A battery worn on the forearm must not rattle or shift in its pocket, and this part fills the space around it. From the centre of the pocket's floor, with X toward the elbow, the pocket measures 76 × 41 mm with 8 mm corner radii and is closed by a lid at 14 mm; the battery, 62 × 30 × 11.6 mm, lies on 0.8 mm tape with its centre at X = 3.5 mm, and its leads leave the wrist end to drop through a floor opening 7.5 mm long and 12 mm wide centred at X = −31.25 mm. It sees body warmth, some sweat and everyday knocks, it must come out by hand when the battery is changed, and 150 are needed a year.

The job is to fill a gap softly, so a flat foam frame is enough. Laser cutting follows both outlines without a die, which 150 a year would hardly use.

The outside matches the pocket and the window matches the battery, both cut to nominal size because foam gives. That leaves 5.5 mm of foam along the sides and 3.5 mm at the elbow end. A 12 mm wide slot runs from the window over the floor opening, so the leads can turn down without being pinched. It stops 3 mm short of the edge, which keeps the frame in one closed piece.

The thickness is 12 mm. The battery's top lies at 12.4 mm, so the foam stays just below it, and 2 mm below the lid. The lid can then close without squeezing anything.

The model, in CadQuery:

```python
"""Battery cushion."""

import cadquery as cq

BAY_L = 76
BAY_W = 41
BAY_CORNER = 8
BATTERY_L = 62
BATTERY_W = 30
BATTERY_SHIFT = 3.5
CUSHION_T = 12
NOTCH_L, NOTCH_W = 7.5, 12  # passes the battery's plug
NOTCH_X = BATTERY_SHIFT - (BATTERY_L + NOTCH_L) / 2

battery = (
    cq.Workplane("XY")
    .box(BATTERY_L, BATTERY_W, CUSHION_T, centered=(True, True, False))
    .edges("|Z")
    .fillet(1.5)
    .translate((BATTERY_SHIFT, 0, 0))
)

notch = (
    cq.Workplane("XY")
    .box(NOTCH_L + 4, NOTCH_W, CUSHION_T, centered=(True, True, False))
    .edges("|Z")
    .fillet(2)
    .translate((NOTCH_X + 2, 0, 0))
)  # for the leads

cushion = (
    cq.Workplane("XY")
    .box(BAY_L, BAY_W, CUSHION_T, centered=(True, True, False))
    .edges("|Z")
    .fillet(BAY_CORNER)
    .cut(battery)
    .cut(notch)
)

result = cushion
```
